A belt pulley drives the wave generator of a robot's wrist reducer through this shaft, at 4,000 rpm and up to 1.6 N m, with about 100 N of working belt pull. Counted from the inner end, an 8 x 16 x 5 mm bearing lies at 0 to 5 mm, the generator at 14 to 32, a spacer to 34, a 12 x 21 x 5 mm bearing to 39, another spacer to 41, and then the pulley, whose washer seat is at 50.5 mm. Generator and pulley have 12 mm bores with keyways for 4 x 4 x 8 mm keys, and the whole row must be clamped so that the larger bearing takes the generator's thrust both ways. Robots built: 200 a year, one shaft in each.

The torque is small: even on the 9.5 mm left beside a key seat it makes 16 x 1,600 / (π x 9.5³) = 9.5 MPa of shear. The bores of the bought parts set the diameters, and plain C45, turned from 16 mm bar, is ample.

The row needs one fixed shoulder. A 15 mm collar, from 11 to 14 mm, stops the generator. Everything beyond it slides on from the pulley's end over one 12 mm diameter, and an M4 screw in the shaft's end clamps it.

The shaft is 50 mm long, 0.5 mm short of the washer's seat. The screw therefore presses on the pulley and not on the shaft.

An 8 mm journal at the inner end takes the small bearing, with a 10 mm step behind its inner ring. Two key seats, 2.5 mm deep, are centred at 23 and 45 mm.

CAD program (build123d, mm):

```python
"""Bend input shaft. Z runs along it from the inner end, at Z = 51, to the pulley's end, at Z = 101."""

import math
from typing import NamedTuple
from build123d import *

def polar(radius, angle, centre=(0, 0)):
    return centre[0] + radius * math.cos(math.radians(angle)), centre[1] + radius * math.sin(math.radians(angle))


def circle_of(pcd, count, start=0, centre=(0, 0)):
    return [polar(pcd / 2, start + 360 * k / count, centre) for k in range(count)]


class Ring(NamedTuple):
    """A bearing or a seal."""
    bore: float
    outside: float
    width: float


class Key(NamedTuple):
    """DIN 6885 A."""
    width: float
    height: float
    length: float
    seat: float


class Motor(NamedTuple):
    flange: float
    thick: float
    pcd: float
    screw: float
    spigot: float
    body: float
    length: float
    shaft: float
    reach: float
    bore: float
    socket: tuple
    mouth: str
    setback: float = 4  # of the socket's housing from the flange


class CupSet(NamedTuple):
    """A strain wave component set."""
    outside: float
    width: float
    pcd: float
    screw: float
    depth: float
    pitch: float
    boss: float
    boss_thick: float
    bore: float
    boss_pcd: float
    boss_screw: float
    pin_pcd: float
    pin: float
    shaft: float

    @property
    def boss_screws(self):
        return circle_of(self.boss_pcd, 8)

    @property
    def pins(self):
        return circle_of(self.pin_pcd, 2, 22.5)


class Holes(NamedTuple):
    """Holes that open toward way, from the face at level. Their places are on the next two axes (X: y, z; Y: z, x; Z: x, y)."""
    kind: str  # drill, tap, ream, flat (a counterbore or spot face) or bore (with a lead-in; H7 up to 100, milled above)
    d: float
    depth: float
    way: str
    level: float
    at: list = [(0, 0)]
    through: bool = False
    fine: float = 0

    @property
    def pitch(self):
        return self.fine or PITCH[self.d]


LEAD_IN = 0.6
PITCH = {3: 0.5, 4: 0.7, 5: 0.8, 6: 1, 8: 1.25, 10: 1.5, 12: 1.75}
SMALL_KEY = Key(4, 4, 8, 2.5)
FAR_FACE = 77
BEND_SET, BEND_SEAT = CupSet(85, 10, 75, 4, 21.8, 63.5, 40, 5.3, 20, 30, 6, 34, 4, 12), 73
PILOT_BEARING = Ring(8, 16, 5)
BEND_KEYS_AT = (74, 96)
BEND_MOTOR = Motor(60, 7, 70, 4, 50, 58, 115, 12, 24, 0, (11, 26), "-Z")


def polygon(plane, *points):
    with BuildSketch(plane) as sketch:
        with BuildLine():
            Polyline(*points, close=True)
        make_face()
    return sketch.sketch


def broken(profile, size=LEAD_IN):
    """An anticlockwise lathe profile (r, z) with a chamfer on each square outside corner."""
    points = []
    for before, corner, after in zip(profile[-1:] + profile[:-1], profile, profile[1:] + profile[:1]):
        a, b = Vector(corner) - Vector(before), Vector(after) - Vector(corner)
        if corner[0] and a.cross(b).Z > 0 and abs(a.dot(b)) < 1e-6:
            cut = min(size, 0.3 * a.length, 0.3 * b.length)
            points += [(p.X, p.Y) for p in (Vector(corner) - a.normalized() * cut, Vector(corner) + b.normalized() * cut)]
        else:
            points.append(corner)
    return points


def spun(profile, size=LEAD_IN):
    revolve(polygon(Plane.XZ, *(broken(profile, size) if size else profile)), Axis.Z)


def mouth(way, level, point):
    """The place of a hole's mouth, with Z out of the metal."""
    plane = {"X": Plane.YZ, "Y": Plane.ZX, "Z": Plane.XY}[way[1]]
    return plane.location * Pos(*point, level) * Rot(180 * (way[0] == "-"), 0, 0)


INPUT_SHAFT_HOLES = [Holes("tap", 4, 8, "+Z", FAR_FACE + BEND_MOTOR.reach)]


def drilled(table, turn=0):
    cutters = []
    for holes in table:
        r, depth = holes.d / 2, holes.depth
        profile = [(0, 0), (r + LEAD_IN, 0), (r, -LEAD_IN), (r, -depth)] if holes.kind == "bore" else [(0, 0), (r, 0), (r, -depth)]
        if holes.kind in ("tap", "ream") and not holes.through:
            core, run_on = (r - holes.pitch / 2, 3 * holes.pitch) if holes.kind == "tap" else (r - 0.1, 1)
            profile += [(core, -depth), (core, -depth - run_on)]
        cutter = Solid.revolve(polygon(Plane.XZ, *profile, (0, profile[-1][1])).face(), 360, Axis.Z)
        cutters += [Rot(0, 0, turn) * mouth(holes.way, holes.level, point) * cutter for point in holes.at]
    add(cutters, mode=Mode.SUBTRACT)


def key_seat(key, shaft, z):
    with BuildSketch(Plane((shaft / 2 - key.seat, 0, z), x_dir=(0, 0, 1), z_dir=(1, 0, 0))) as seat:
        SlotOverall(key.length, key.width)
    extrude(seat.sketch, key.seat + 0.5, mode=Mode.SUBTRACT)


def stepped(*steps):
    """The profile of a solid shaft: z, diameter, z, diameter, ..., z."""
    sides = [(d / 2, z) for k, d in enumerate(steps[1::2]) for z in steps[2 * k:2 * k + 3:2]]
    return [(0, steps[0]), *sides, (0, steps[-1])]


PILOT_SEAT = 51
INPUT_SHAFT_PROFILE = stepped(PILOT_SEAT, PILOT_BEARING.bore, PILOT_SEAT + PILOT_BEARING.width, 10, BEND_SEAT - 11, 15, BEND_SEAT - 8, BEND_SET.shaft, FAR_FACE + BEND_MOTOR.reach)

with BuildPart() as shaft:
    spun(INPUT_SHAFT_PROFILE)
    for z in BEND_KEYS_AT:
        key_seat(SMALL_KEY, BEND_SET.shaft, z)
    drilled(INPUT_SHAFT_HOLES)

result = shaft.part
```
